Rotor shaft of a 750 W servo motor, eight poles, 5,000 rpm at most.

- Datum: motor's mounting face; minus is toward the pulley.
- Pulley: 16 bore, on a shaft end 16 h6 that reaches to -40, key 5 x 5 x 28 centred at -23, M5 end thread.
- Front bearing: 20 bore, from 2.5 to 16.5, inner ring 28.6 outside. It is secured in front by a 1.2 circlip (DIN 471).
- Rear bearing: 15 bore, from 57 to 68, inner ring 21.4 outside.
- Magnets: bonded on a 42 cylinder from 20 to 56, which must also carry their flux.
- Encoder hub: 8 bore, seated on the shaft's end at 80, key 2 x 2 x 6 centred at 75.6, M3 screw.
- Loads: 392 N across at -23, 147 N thrust either way, 7.17 Nm peak.
- Quantity: 10,000 a year.

One piece of C45 serves as shaft and magnet core. It costs chips, since the bar must exceed 42 mm, but there is no pressed joint to slip at 7.17 Nm or to run out. It is turned from both ends, the key seats are milled, and the bearing and end seats are ground between centres.

The bearing seats are 0.01 oversize for a press fit. The collars beside them, 25 and 20, stay below the inner rings' 28.6 and 21.4, so they touch nothing but the inner rings. Grooves 1.3 wide let the grinding wheel run out at the pulley seat and at both bearing seats.

The groove at the 16 mm step is the weakest section, 15.6 across. Bending there is 392 N × 20 mm, or 21 MPa. Even tripled for the notch, that is modest for C45. The pulley key bears at 896 N / (2 × 23 mm) = 19 MPa.

CAD program (build123d, mm):

```python
"""Shaft."""

from functools import cache
from build123d import *

LEAD_IN = 0.5
FRONT_BEARING, REAR_BEARING = (20, 47, 14, 28.6), (15, 35, 11, 21.4)
RETAINER_T = 2.5
FRONT_BEARING_Z, REAR_BEARING_Z = RETAINER_T, 57
FRONT_SHOULDER_Z = FRONT_BEARING_Z + FRONT_BEARING[2]
REAR_BEARING_END_Z = REAR_BEARING_Z + REAR_BEARING[2]
CIRCLIP_D = 19
GROOVE_W = 1.3
SHEET = 0.5
SHEETS = 70
CORE_Z = 20.5
CORE_L = SHEET * SHEETS  # the stator's core, stacked from sheets; the magnets are centred on its middle
CORE_MID_Z = CORE_Z + CORE_L / 2
SHAFT_D, SHAFT_L, SHAFT_STEP_Z, END_TAP, END_DRILL = 16, 40, -3, 12.5, 15.5
KEY_W, KEY_L, KEY_Z, KEY_DEPTH, KEY_TIGHT = 5, 28, -23, 3, 0.03
ROTOR_D, FRONT_COLLAR_D, REAR_COLLAR_D = 42, 25, 20
STUB_D, STUB_END_Z, STUB_TAP, STUB_DRILL = 8, 80, 8.5, 10.5
HUB_KEY_W, HUB_KEY_L, HUB_KEY_Z, HUB_KEY_DEPTH = 2, 6, 75.6, 1.2  # DIN 6885 key 2 x 2, which clocks the disc hub
SEAT_TIGHT, SLIP_PLAY, END_FIT, RELIEF = 0.01, 0.01, 0.005, 0.2
MAGNET_L = 17.4
CAGE_T = 1.2
ROTOR_L = 2 * MAGNET_L + CAGE_T
ROTOR_Z, ROTOR_END_Z = CORE_MID_Z - ROTOR_L / 2, CORE_MID_Z + ROTOR_L / 2


def level(z):
    return Plane.XY.offset(z)


def facing_up(y):
    """A sketch plane square to y: its own x is x, and its own y is -z."""
    return Plane((0, y, 0), x_dir=(1, 0, 0), z_dir=(0, 1, 0))


def ring(outside, inside):
    with BuildSketch() as annulus:
        Circle(outside / 2)
        Circle(inside / 2, mode=Mode.SUBTRACT)
    return annulus.sketch


def half_section(points):
    """A section to revolve about z, from (diameter, z) corners."""
    with BuildSketch(Plane.XZ) as section:
        with BuildLine():
            Polyline([(d / 2, z) for d, z in points], close=True)
        make_face()
    return section.sketch


def shaft_outline():
    """The turned outline as (diameter, z), from the output end to the encoder's."""
    end, stub = SHAFT_D - END_FIT, STUB_D - SLIP_PLAY
    front, rear = FRONT_BEARING[0] + SEAT_TIGHT, REAR_BEARING[0] + SEAT_TIGHT
    lead = FRONT_BEARING[0] - 0.2
    return [
        (end - 2 * LEAD_IN, -SHAFT_L), (end, LEAD_IN - SHAFT_L), (end, SHAFT_STEP_Z),
        (lead - 2 * LEAD_IN, SHAFT_STEP_Z), (lead, SHAFT_STEP_Z + LEAD_IN), (lead, FRONT_BEARING_Z - GROOVE_W),
        (front, FRONT_BEARING_Z - GROOVE_W), (front, FRONT_SHOULDER_Z), (FRONT_COLLAR_D, FRONT_SHOULDER_Z), (FRONT_COLLAR_D, ROTOR_Z),
        (ROTOR_D - 0.6, ROTOR_Z), (ROTOR_D, ROTOR_Z + 0.3), (ROTOR_D, ROTOR_END_Z - 0.3), (ROTOR_D - 0.6, ROTOR_END_Z),
        (REAR_COLLAR_D, ROTOR_END_Z), (REAR_COLLAR_D, REAR_BEARING_Z), (rear, REAR_BEARING_Z),
        (rear, REAR_BEARING_END_Z + LEAD_IN), (rear - 2 * LEAD_IN, REAR_BEARING_END_Z + 2 * LEAD_IN),
        (stub, REAR_BEARING_END_Z + 2 * LEAD_IN), (stub, STUB_END_Z - LEAD_IN), (stub - 2 * LEAD_IN, STUB_END_Z)]


SHAFT_GROOVES = [  # bottom diameter, and z of the front flank: the circlip's groove and the grinding reliefs
    (SHAFT_D - 2 * RELIEF, SHAFT_STEP_Z - GROOVE_W), (CIRCLIP_D, FRONT_BEARING_Z - GROOVE_W),
    (FRONT_BEARING[0] - 2 * RELIEF, FRONT_SHOULDER_Z - GROOVE_W), (REAR_BEARING[0] - 2 * RELIEF, REAR_BEARING_Z)]
KEY_SEATS = [  # the shaft's diameter there, and the key's width, length, z and depth
    (SHAFT_D, KEY_W, KEY_L, KEY_Z, KEY_DEPTH), (STUB_D, HUB_KEY_W, HUB_KEY_L, HUB_KEY_Z, HUB_KEY_DEPTH)]


@cache
def make_shaft():
    with BuildPart() as shaft:
        revolve(half_section([(0, -SHAFT_L), *shaft_outline(), (0, STUB_END_Z)]), Axis.Z)
        for bottom, z in SHAFT_GROOVES:
            extrude(level(z) * ring(bottom + 3, bottom), amount=GROOVE_W, mode=Mode.SUBTRACT)
        for diameter, width, length, z, depth in KEY_SEATS:
            with BuildSketch(facing_up(diameter / 2)):
                with Locations((0, -z)):
                    SlotOverall(length - KEY_TIGHT, width - KEY_TIGHT, rotation=90)
            extrude(amount=-depth, mode=Mode.SUBTRACT)
        with Locations(Plane((0, 0, -SHAFT_L), z_dir=(0, 0, -1))):
            CounterSinkHole(5 / 2, 6 / 2, END_TAP, counter_sink_angle=60)
            Hole(4.2 / 2, END_DRILL)
        with Locations(level(STUB_END_Z)):
            CounterSinkHole(3 / 2, 3.6 / 2, STUB_TAP, counter_sink_angle=60)
            Hole(2.5 / 2, STUB_DRILL)
    return shaft.part


result = make_shaft()
```
